Please design the piece that keeps a ball screw's bearing down in its housing. The screw stands upright and moves a wafer elevator.

Heights are from the upper face of the bearing, a 6001 of 28 mm outside diameter. Its inner ring, 17.1 mm across, turns with the 16 mm screw, which passes up through your part. The outer ring stands still and must be clamped.

The aluminium housing is bored 28 mm up to 1 mm above the bearing. From there it opens into an M33 x 1.5 thread, which is fully formed from 4 mm to the housing's top at 14 mm. Nothing should stand above that top.

When the elevator is driven onto its lower stop, the screw pushes the bearing upward with up to 1900 N. The place is dry and at room temperature. It must come out again when the bearing is changed. Yearly need: 24.

A threaded ring does this without extra screws. It is turned, bored and threaded on the bar in 304 stainless steel, then parted off.

Its nose is 27.4 mm across, so it enters the 28 mm bore and presses on the outer ring alone. The 20 mm bore clears the turning inner ring by 1.45 mm and the screw by 2 mm all round.

The thread begins 6.5 mm above the nose's face, which is 2.5 mm above the end of the housing's full thread. The nose therefore lands on the bearing before the thread runs out. The remaining 7.5 mm, chamfered by 1 mm at each end, leaves more than three full turns.

The outer ring's side face is narrow and meets the nose over roughly 85 mm². Under the full load that gives 1900 N / 85 mm² = 22 MPa, which is little for either ring.

The ring ends flush with the housing, so a spanner has no outside to grip. Two 3 mm holes, 4 mm deep on a 25.5 mm circle, take a pin spanner instead.

The model, in CadQuery:

```python
"""Bearing retainer. Clamps the outer ring of the ball screw's bearing, which lies under z = 0."""

import cadquery as cq

RETAINER_THREAD, BRACKET_TOP = (33, 1.5), 14

r = RETAINER_THREAD[0] / 2

# A profile of (radius, z) turned about z.
part = (
    cq.Workplane("XZ")
    .polyline([
        (10, 0),
        (13.7 - 0.3, 0), (13.7, 0.3),
        (13.7, 6.5),
        (r - 1, 6.5), (r, 6.5 + 1),
        (r, BRACKET_TOP - 1), (r - 1, BRACKET_TOP),
        (10 + 0.3, BRACKET_TOP), (10, BRACKET_TOP - 0.3),
    ])
    .close()
    .revolve(360, (0, 0), (0, 1))
)

part = (
    part.faces(">Z")
    .workplane(origin=(0, 0, BRACKET_TOP))
    .polarArray(25.5 / 2, 0, 360, 2)
    .hole(3, 4)  # for a pin spanner
)

result = part
```
